Please design the part that closes the front of a small tracked robot's hull. It also carries a gearmotor on its inside and a lamp on its outside. Take the middle of its lower edge as datum, seen from the front, x right and y up.

It stands on the floor plate, which sends M6 screws up at x = ±60. The deck lies at y = 178. Two 12 mm side plates, outer faces 224 apart, butt against its back, with M6 threads in their ends at x = ±106 and y = 25, 90 and 155.

The gearmotor has M8 threads at x = -19 and 17, y = 16 and 86. It reacts 63 N·m about a crosswise axis and pushes or pulls fore and aft with about 2.8 kN. The lamp takes M5 screws at x = ±34, y = 106 and 162; its lead comes through at x = 20, y = 152. Rain and mud outside. 100 a year.

The gearmotor's push sets the thickness. Across the 212 mm between the side plates' screws, 2.8 kN bends the plate with 2,800 × 212 / 4 = 148 N·m. If only half its height works, 12 mm gives about 69 MPa, low for 6061-T6. The same 12 mm leaves room for M6 threads in the lower edge.

I make it a flat rectangle, 224 × 178 mm, laser-cut from plate. It laps over the ends of the side plates, so six clearance holes take screws straight into them. Every hole is then drilled in one jig and tapped where needed.

The gearmotor gets four clearance holes, because its own feet are threaded. The lamp gets four M5 threads through the plate, so it unscrews from outside without opening the hull. A 9 mm hole behind it passes the lead. Paint protects the outside.

The part in OpenSCAD (millimetres):

```openscad
// Front plate, seen from the front: X right, Y up, Z outward from its inner face.
//
// Y is counted from the ground, so the lower edge, the brief's datum, lies at y = 80.

$fn = 96;

HULL_Y = 112;
WALL = 12;
FLOOR = 80;
HULL_TOP = 258;
END_SCREWS = [105, 170, 235];
SEAM_Y = HULL_Y - WALL / 2;
WORM_CASE = [-27, 29];  // side faces of the gearmotor's case, counted from the plate's middle toward -x
CLEAR_M6 = 6.6;
CLEAR_M8 = 9;
eps = 0.01;

function both(size, about = 0) = [about - size, about + size];

function grid(xs, ys) = [for (x = xs, y = ys) [x, y]];

FLIPPER_MOTOR_FEET = grid(both(18, -(WORM_CASE[0] + WORM_CASE[1]) / 2), [96, 166]);  // on an end plate
NOSE_LAMP_Z = 214;
NOSE_LAMP_SCREWS = grid(both(34), both(28, NOSE_LAMP_Z));
lamp = true;

// Holes through the plate's thickness.
module holes(d, spots) {
    for (p = spots)
        translate([p[0], p[1], -eps])
            cylinder(d = d, h = WALL + 2 * eps);
}

// Blind holes up into the lower edge.
module edge_holes(d, xs, depth) {
    for (x = xs)
        translate([x, FLOOR - eps, WALL / 2])
            rotate([-90, 0, 0])
                cylinder(d = d, h = depth + eps);
}

difference() {
    translate([-HULL_Y, FLOOR, 0])
        cube([2 * HULL_Y, HULL_TOP - FLOOR, WALL]);
    holes(CLEAR_M6, grid(both(SEAM_Y), END_SCREWS));
    holes(CLEAR_M8, FLIPPER_MOTOR_FEET);
    edge_holes(6, both(60), 14);
    if (lamp) {
        holes(5, NOSE_LAMP_SCREWS);
        holes(9, [[20, NOSE_LAMP_Z + 18]]);
    }
}
```
